Drills in a 300,000 rpm spindle are gripped inside the shaft's nose. Wanted: the gripping part, 1,500 a year. Depths are from the mouth of the shaft.
- Tool shank: 3.175 mm, reaching up to 15 mm deep. Static grip at least 1.5 N m.
- Shaft: 1:10 taper, 6.1 mm at the mouth and 7 mm long, then a 5.4 mm bore to a floor at 28.25 mm.
- Drawbar: M4 × 0.5 male thread from 22 to 26.7 mm deep, then a 3.3 mm neck to a shoulder at 28 mm, against which the part is tightened. It pulls rearwards with 920 N, and moves 0.6 mm forwards to release.
- Take friction as 0.08 on the taper and 0.15 on the shank.
- A released tool must not drop; the machine draws it out.
- Without a tool, the drawbar may move back less than 0.4 mm before something stops it.
- The part is removed from the front for cleaning, while the drawbar is kept from turning.
- 1.5 million tool changes, in fine glass and resin dust.

Grip comes from the taper: 920 N / (0.05 + 0.08) × 0.15 × 1.59 mm = 1.7 N m, if the friction holds. The collet is 420 stainless, turned, hardened and ground, and two crossing 0.3 mm slits are then wire-eroded straight through to make four jaws.

Bore and cone are both 0.01 mm under size, at 3.165 and 6.09 mm. A shank spreads the jaws until the cone seats flush in the shaft, and released jaws still hold it lightly.

Behind the cone the jaws thin to 0.65 mm, so that they flex and weigh little. The slits end in 1 mm round eyes, which spread the bending. There 5.4 mm² of metal carries the drawbar's pull, at 920 / 5.4 = 170 MPa; at speed the jaws' own pull comes on top.

A 2.5 mm hexagon socket behind the shank lets a key through the jaws unscrew the collet. Its 28 mm length leaves 0.25 mm to the floor, so an empty collet stops in time.

The part in CadQuery (millimetres):

```python
"""Collet."""

import math

import cadquery as cq

ROTOR_FIT = 0.004  # what slides in the shaft is ground to its measured bore, so that the rotor keeps its balance
EDGE = 0.3
NOSE_D = 10
SHANK = 3.175
TAPER_D, TAPER_L, COLLET_D, COLLET_L, COLLET_TAP = 6.1, 7, 5.4, 28, 7  # taper 1:10, with light jaws
JAW_D, JAW_BORE, JAW_L, MOUTH_D, MOUTH_L = 4.6, 3.3, 18, 3.6, 0.4
SLIT_W, SLIT_L, SLIT_EYE = 0.3, 11.5, 1  # the jaws' necks are short and end in round eyes, to bear their own pull at top speed
JAW_GRIP = 0.01  # released, the jaws keep a tool from dropping until the machine draws it with about 1 N
CONE_D, CONE_END_D = TAPER_D - JAW_GRIP, COLLET_D - JAW_GRIP  # a shank spreads the jaws' cone to the shaft's taper, so that it seats flush
COLLET_KEY, COLLET_KEY_AT, COLLET_KEY_L = 2.5, 17.5, 2.5  # a hexagon key, put in through the jaws, tightens the collet to 0.6 N m
DRAW_THREAD = 4
DRAW_PITCH = 0.5

body_r = (COLLET_D - ROTOR_FIT) / 2
grip_r = (SHANK - JAW_GRIP) / 2
draw_r = (DRAW_THREAD - DRAW_PITCH) / 2
key_end = COLLET_KEY_AT + COLLET_KEY_L

profile = [
    # outside, from the nose to the rear
    (MOUTH_D / 2, 0),
    (CONE_D / 2, 0),
    (CONE_END_D / 2, TAPER_L),
    (JAW_D / 2, TAPER_L),
    (JAW_D / 2, JAW_L),
    (body_r, JAW_L),
    (body_r, COLLET_L - EDGE / 2),
    (body_r - EDGE / 2, COLLET_L),
    # draw thread
    (DRAW_THREAD / 2, COLLET_L),
    (DRAW_THREAD / 2, COLLET_L - COLLET_TAP),
    (draw_r, COLLET_L - COLLET_TAP),
    (draw_r, key_end),
    # web for the key
    (0, key_end),
    (0, COLLET_KEY_AT),
    # bore of the jaws
    (JAW_BORE / 2, COLLET_KEY_AT),
    (JAW_BORE / 2, TAPER_L),
    (grip_r, TAPER_L),
    (grip_r, MOUTH_L),
]
collet = cq.Workplane("XZ").polyline(profile).close().revolve(360, (0, 0, 0), (0, 1, 0))

hex_socket = (
    cq.Workplane("XY", origin=(0, 0, COLLET_KEY_AT))
    .polygon(6, COLLET_KEY / math.cos(math.radians(30)))
    .extrude(COLLET_KEY_L)
)
collet = collet.cut(hex_socket)

slits = (
    cq.Workplane("XY").rect(NOSE_D, SLIT_W).extrude(SLIT_L)
    .union(cq.Workplane("XY").rect(SLIT_W, NOSE_D).extrude(SLIT_L))
)
collet = collet.cut(slits)

for plane in ("YZ", "XZ"):
    eye = cq.Workplane(plane, origin=(0, 0, SLIT_L)).circle(SLIT_EYE / 2).extrude(JAW_D, both=True)
    collet = collet.cut(eye)

result = collet
```
